The sharp end of a water cannon's nozzle needs a guard that also carries a rubber bumper. Annual need: 1,000, one per cannon.

Positions run along the jet. The nozzle's nose has an M48 × 1.5 thread from 378 to 393 mm, where the 31 mm jet leaves it. Behind the guard a loose-fitting collar, 84 mm bore and 95 outside, ends at 380. Its front end has no other support. The bumper is a rubber ring with a 90 mm bore from 380 to 433. Its front has a recess 106 mm across from 433 to the rubber's end at 443. It slips on from behind and must not come off forwards.

The jet must not touch the guard, even if its skin frays. Apart from that, the guard sees only splashes and knocks during handling and cleaning. It may reach to 450 mm.

The piece is round throughout and threaded inside, so it is turned from thick-walled 6061-T6 tube in two chuckings and anodised.

The thread takes the nose's full 15 mm. From the jet's exit the mouth flares from 52 to 86 mm over 45 mm, 21° to each side. That leaves 10.5 mm round the jet at the exit and 27.5 mm at the front, so a frayed skin stays clear.

Outside, a 90 mm neck carries the rubber, and a lip of 106 mm, 5 mm thick, fills the rear half of its recess and stops it from coming off forwards. The collar's front face closes the other end. Between flare and neck the wall is thinnest where the lip begins, at 3.6 mm.

At the rear a short spigot of 83.9 mm enters the collar by 4 mm and steadies its free end. The shoulder next to it bears on the collar's face. The front ends at 438, so the rubber stands 5 mm proud of it.

The model, in CadQuery:

```python
"""Nozzle tip."""

import math
import cadquery as cq

WATERWAY = 60
LEAD_IN = 0.5
BRACKET_Z = 200
TIP_Z = 380
TIP_END = 438
JET_D, JET_L, CONE_ANGLE = 31, 55, 12
CONE_END = BRACKET_Z + round((WATERWAY - JET_D) / 2 / math.tan(math.radians(CONE_ANGLE / 2)))
JET_Z = CONE_END + JET_L
COLLAR_BORE = 84
NOSE_THREAD = 48
TIP_NECK_D, TIP_LIP_D, TIP_LIP_T, TIP_MOUTH_D, TIP_THROAT_D = 90, 106, 5, 86, 52
TIP_OUTLINE = [
    (COLLAR_BORE - 0.1, TIP_Z - 4, LEAD_IN), (COLLAR_BORE - 0.1, TIP_Z), (TIP_NECK_D, TIP_Z, LEAD_IN), (TIP_NECK_D, TIP_END - TIP_LIP_T),
    (TIP_LIP_D, TIP_END - TIP_LIP_T, LEAD_IN), (TIP_LIP_D, TIP_END, 1.5), (TIP_MOUTH_D, TIP_END), (TIP_THROAT_D, JET_Z), (NOSE_THREAD, JET_Z), (NOSE_THREAD, TIP_Z - 4)]


def chamfered(corners):
    """The (diameter, z) corners of an outline, with each chamfer worked in."""
    points = []
    for k, (d, z, *size) in enumerate(corners):
        if not size:
            points.append((d, z))
            continue
        for other in (corners[k - 1], corners[(k + 1) % len(corners)]):
            share = size[0] / math.hypot((other[0] - d) / 2, other[1] - z)
            points.append((d + (other[0] - d) * share, z + (other[1] - z) * share))
    return points


def half_section(corners):
    """Half the section of a round piece, in the XZ plane."""
    return cq.Workplane("XZ").polyline([(d / 2, z) for d, z in chamfered(corners)]).close()


tip = half_section(TIP_OUTLINE).revolve(360, (0, 0, 0), (0, 1, 0))

result = tip
```
